This bracket holds two cable sockets and a battery board inside a robot's forearm. Zero is midway between two pillar ends, which face forward with M4 threads at y ±32. Both sockets face back and snap into a 2 mm panel. They stand upright, centred 18 up: one 22.4 high by 14.4 wide at y 13.5, the other 26.4 by 10.4 at y −15.5. Plugs are pushed in by hand with up to 50 N.

Some leads turn back between the pillars, through a rubber grommet for a 16 mm hole. A lid above has its underside 40 up and needs an M3 thread at y 0, 11 forward. The battery board, 72 by 44 with holes on 62 by 32, lies flat in front on 6 mm standoffs, long side across. A pulley turns below, its top at −22.3. Indoors, 200 a year.

The sockets settle the thickness at 2 mm. In 5052-H32 that bends cleanly and is light enough to ride on the forearm. A 50 N push, 18 mm above the pillars, gives 0.9 N m; across the holes at the pillars' height that is about 26 MPa.

It is one laser-cut blank with two bends, both forward. The upright web is 76 wide and has the socket openings, 0.3 mm larger than the sockets, the two pillar holes and the 16 mm grommet hole 3 mm below the pillars' line. The foot runs 50 mm forward for the battery board, on four pressed-in standoffs, and its underside clears the pulley by 3.3 mm.

At the top only a 16 mm wide tab is bent over. It carries a clinch nut for the lid's screw and, being bent forward, stays clear of the plugs behind the web.

The part in FreeCAD (millimetres):

```python
"""Socket bracket. Origin on the elbow axis, level with its underside; the brief's zero, midway between the pillar ends, is at x 82, z 19. The tab at its top carries the lid's front."""

import FreeCAD as App
import Part
from FreeCAD import Vector

Z_PLATE, PLATE_H, SEAM_H = 245, 33, 21  # forearm plate: underside, thickness, and the part below the cover
Z_TOP, Z_SEAM = Z_PLATE + PLATE_H, Z_PLATE + SEAM_H
CLEAR = {3: 3.4, 4: 4.5, 5: 5.5, 6: 6.6, 10: 11}  # clearance holes
CLINCH = {3: (4.2, 6.3, 1.5), 4: (5.4, 7.9, 2)}  # self-clinching nuts: shank, body, height
BOARD_HOLES = (62, 32)
SKIN = 3
DECK_H = 132
LID_X = (34, 98)
LID_SCREWS = [(41, -31), (41, 31), (93, 0)]
HARNESS_T, HARNESS_BEND = 2, 2.5
HARNESS_X = 50
SMALL_GROMMET = dict(hole=16, bore=12, rim=21, lip=2, z=352)
PILLAR_L = 30
PILLAR_Y = 32
Z_PILLARS = 355
SOCKETS_X = HARNESS_X + HARNESS_T + PILLAR_L
SOCKETS_W, SOCKETS_TAB, SOCKETS_FOOT, BOARD_X, Z_SOCKETS_FOOT = 76, 16, 132, 110, 336  # its foot carries the battery board, above the idler's pulley
COUPLINGS = {"power": dict(nose=(20, 12), y=13.5), "signal": dict(nose=(24, 8), y=-15.5)}  # neither plug enters the other's socket
Z_COUPLINGS = 373  # they stand on edge under the lid, with 16 for a finger on each side of each plug
COUPLING_WALL = 1.2
COUPLING_CORNER = 0.5
COUPLING_PLAY = 0.3


def grid(size, x=0, y=0):
    return [(x + a * size[0] / 2, y + b * size[1] / 2) for a, b in ((-1, -1), (1, -1), (1, 1), (-1, 1))]


def under(points, z):
    """Places on a face that looks down."""
    return [App.Placement(Vector(x, y, z), App.Rotation(Vector(1, 0, 0), 180)) for x, y in points]


def hole(places, d, depth):
    """Plain holes or seats, down from their places."""
    tool = Part.makeCylinder(d / 2, depth, Vector(0, 0, 0), Vector(0, 0, -1))
    return [tool.transformed(place.toMatrix()) for place in places]


HARNESS_H = Z_SEAM + DECK_H - SKIN - Z_TOP
SOCKETS_H = Z_TOP + HARNESS_H - Z_SOCKETS_FOOT
PILLARS = [(y, Z_PILLARS) for y in (-PILLAR_Y, PILLAR_Y)]
BOARD_STANDOFFS = grid(BOARD_HOLES[::-1], BOARD_X)


def on_web(x, points, foot):
    """Places (y, height above the table) on a bracket's web, looking toward the elbow's axis."""
    return [App.Placement(Vector(x, y, z - foot), App.Rotation(Vector(0, 1, 0), -90)) for y, z in points]


def coupling_place(spec):
    return on_web(SOCKETS_X, [(spec["y"], Z_COUPLINGS)], Z_SOCKETS_FOOT)[0]


def coupling_size(spec, play=0.0):
    return [side + 2 * COUPLING_WALL + play for side in spec["nose"]]


def bends(shape, x):
    """The edges across the bracket's full width at x."""
    return [e for e in shape.Edges if abs(e.CenterOfMass.x - x) < 1e-4 and abs(e.Length - SOCKETS_W) < 1e-4]


back, face, under_tab = SOCKETS_X, SOCKETS_X + HARNESS_T, SOCKETS_H - HARNESS_T
section = [(back, 0), (SOCKETS_FOOT, 0), (SOCKETS_FOOT, HARNESS_T), (face, HARNESS_T), (face, under_tab), (LID_X[1], under_tab), (LID_X[1], SOCKETS_H), (back, SOCKETS_H)]
profile = Part.makePolygon([Vector(x, -SOCKETS_W / 2, z) for x, z in section + section[:1]])
bracket = Part.Face(profile).extrude(Vector(0, SOCKETS_W, 0))
bracket = bracket.makeFillet(HARNESS_BEND, bends(bracket, face))
bracket = bracket.makeFillet(HARNESS_BEND + HARNESS_T, bends(bracket, back))

cutters = []
for side in (-1, 1):
    y = side * (SOCKETS_W + SOCKETS_TAB) / 2
    corner = Vector(back - SOCKETS_FOOT / 2, y - SOCKETS_W / 2, under_tab - HARNESS_BEND)
    cutters.append(Part.makeBox(SOCKETS_FOOT, SOCKETS_W, SOCKETS_H, corner))
cutters += hole(under(BOARD_STANDOFFS, 0) + under(LID_SCREWS[2:], under_tab), CLINCH[3][0], HARNESS_T)
cutters += hole(on_web(back, PILLARS, Z_SOCKETS_FOOT), CLEAR[4], HARNESS_T)
cutters += hole(on_web(back, [(0, SMALL_GROMMET["z"])], Z_SOCKETS_FOOT), SMALL_GROMMET["hole"], HARNESS_T)
for spec in COUPLINGS.values():
    length, width = coupling_size(spec, COUPLING_PLAY)
    socket = Part.makeBox(length, width, HARNESS_T, Vector(-length / 2, -width / 2, -HARNESS_T))
    socket = socket.makeFillet(COUPLING_CORNER, [e for e in socket.Edges if e.BoundBox.ZLength > HARNESS_T / 2])
    cutters.append(socket.transformed(coupling_place(spec).toMatrix()))

for cutter in cutters:
    bracket = bracket.cut(cutter)

result = bracket.removeSplitter()
Part.show(result)
```
